Two angular contact bearings locate the screw of a small linear slide, and this part holds their outer rings in the bearing block against 1,080 N of thrust toward the motor in a crash. Taking the outer ring's face as zero and the motor side as positive, the rings are 22 mm across; the inner ring (12.5 mm) and a 12 mm spacer turn and must stay free, as must a 16 mm lock nut from 6 mm outward. The block's floor lies 0.7 mm below zero, or only 0.1 mm with the worst bearings, and has four M3 threads, 7.7 mm deep, at 45° on a 29 mm circle. From 2 mm outward a tube of 38 mm bore surrounds the part. We need 1,500 a year.

The part must press on the outer rings and on nothing else. Since they always stand proud of the floor, a flat ring does it without a step, and can be laser cut from 3 mm plate and blackened.

The 17 mm bore leaves 2.25 mm round the inner ring and still covers 2.5 mm of the outer ring's face. The 37 mm outside carries the screw heads fully and clears the tube by 0.5 mm all round.

Clamping decides the steel. At about 1 kN a screw, 4 kN acts on a 4.75 mm lever. Through the screw holes, 6.6 mm of width is left: 6 × (4,000 × 4.75 / 2π) / (6.6 × 3²) = 305 MPa. Mild steel would yield at 235 MPa; 42CrMo4 holds. The clamp force is then nearly four times the thrust.

CAD program (FreeCAD, mm):

```python
"""Bearing retainer."""

import FreeCAD as App
import Part
from FreeCAD import Vector

CLEARANCE = {2.5: 2.9, 3: 3.4, 4: 4.5}
SHOULDER_D = 17
RETAINER_D = 37
RETAINER_T = 3
RETAINER_PCD = 29


def on_circle(pcd):
    return [(sx * pcd / 8**0.5, sz * pcd / 8**0.5) for sx in (-1, 1) for sz in (-1, 1)]


retainer = Part.makeCylinder(RETAINER_D / 2, RETAINER_T)
retainer = retainer.cut(Part.makeCylinder(SHOULDER_D / 2, RETAINER_T))
for x, y in on_circle(RETAINER_PCD):
    retainer = retainer.cut(Part.makeCylinder(CLEARANCE[3] / 2, RETAINER_T, Vector(x, y, 0)))

result = retainer
Part.show(result)
```
